A bought hose tee has to hang beside a tank's outlet and point at both spray booms. As the outlet is screwed on, nobody knows beforehand which way it will face, so this bracket must allow any direction and then hold it.

The outlet offers a plain 28 mm cylinder, 9.5 mm long under a 36 mm shoulder. From its axis, the tee's body is centred 25 mm to the side. The tee has a fixing eye with a 3.2 mm hole, 11 mm long. The eye's hole runs square to the tee's arms, 18 mm along them, and its near face lies 19 mm from the outlet's axis. Use one M3 × 40 screw, with a nut that needs no second spanner.

Hose forces stay around 10 N. Chemicals will drip on it. One per drone, 100 a year.

One screw can do both jobs if it passes through the tee's eye and across a slit ring. The collar is a ring 36 mm across and 9 high, bored 28.1, with about 4 mm of wall. An ear on one side is split by the same 1.5 mm slit.

The ear reaches to 19 mm from the axis, where the tee's eye bears on it. The screw runs through eye and ear, 18 mm from the ring's centre, to a nut on the far side. Until it is tight the collar turns freely; then it grips the outlet and holds the tee together.

A hexagonal pocket, 5.8 mm across flats and 3 deep, keeps the nut from turning.

For a hundred small pieces with a pocket, a slit and a cross hole, a mould wouldn't pay. It is printed in PA12, which bends enough at the slit to close.

CAD program (FreeCAD, mm):

```python
"""Tee collar. Turned on the outlet until the tee faces the booms; one bolt then pinches it and holds the tee."""

import math

import FreeCAD as App
import Part
from FreeCAD import Vector

CHAMFER = 0.4  # lead-in of bores and spigots
CLEAR = {3: 3.4, 4: 4.5, 5: 5.5}  # clearance holes
SLIT = 1.5
OUTLET_D = 36
COLLAR_SEAT, COLLAR_H, COLLAR_BOLT, COLLAR_EAR = 28, 9, 18, 5  # the tee's collar on the outlet
TEE_D = 12
TEE_Y = 25


def brick(x, y, z):
    """A box between two values on each axis."""
    return Part.makeBox(x[1] - x[0], y[1] - y[0], z[1] - z[0], Vector(x[0], y[0], z[0]))


def circles(part, d):
    return [e for e in part.Edges if isinstance(e.Curve, Part.Circle) and abs(e.Curve.Radius - d / 2) < 1e-3]


base = Vector(0, 0, -COLLAR_H / 2)
collar = Part.makeCylinder(OUTLET_D / 2, COLLAR_H, base)
collar = collar.fuse(
    brick((0, COLLAR_BOLT + 4.5), (-COLLAR_EAR - 3, TEE_Y - TEE_D / 2), (-COLLAR_H / 2, COLLAR_H / 2))
).removeSplitter()
corners = [
    e for e in collar.Edges
    if abs(e.CenterOfMass.x - (COLLAR_BOLT + 4.5)) < 1e-3 and e.BoundBox.ZLength > COLLAR_H / 2
]
collar = collar.makeFillet(1, corners)
collar = collar.cut(Part.makeCylinder(COLLAR_SEAT / 2 + 0.05, COLLAR_H, base))
collar = collar.makeChamfer(CHAMFER, circles(collar, COLLAR_SEAT + 0.1))
collar = collar.cut(brick((0, OUTLET_D), (-SLIT / 2, SLIT / 2), (-COLLAR_H, COLLAR_H)))

seat = Vector(COLLAR_BOLT, -COLLAR_EAR, 0)
collar = collar.cut(Part.makeCylinder(CLEAR[3] / 2, TEE_Y + COLLAR_EAR, seat, Vector(0, 1, 0)))

# pocket that holds the M3 nut
nut_r = 5.8 / 2 / math.cos(math.radians(30))
points = [
    seat + Vector(nut_r * math.sin(math.radians(60 * i)), 0, nut_r * math.cos(math.radians(60 * i)))
    for i in range(6)
]
nut = Part.Face(Part.makePolygon(points + points[:1]))
collar = collar.cut(nut.extrude(Vector(0, -OUTLET_D, 0)))

result = collar.removeSplitter()
Part.show(result)
```
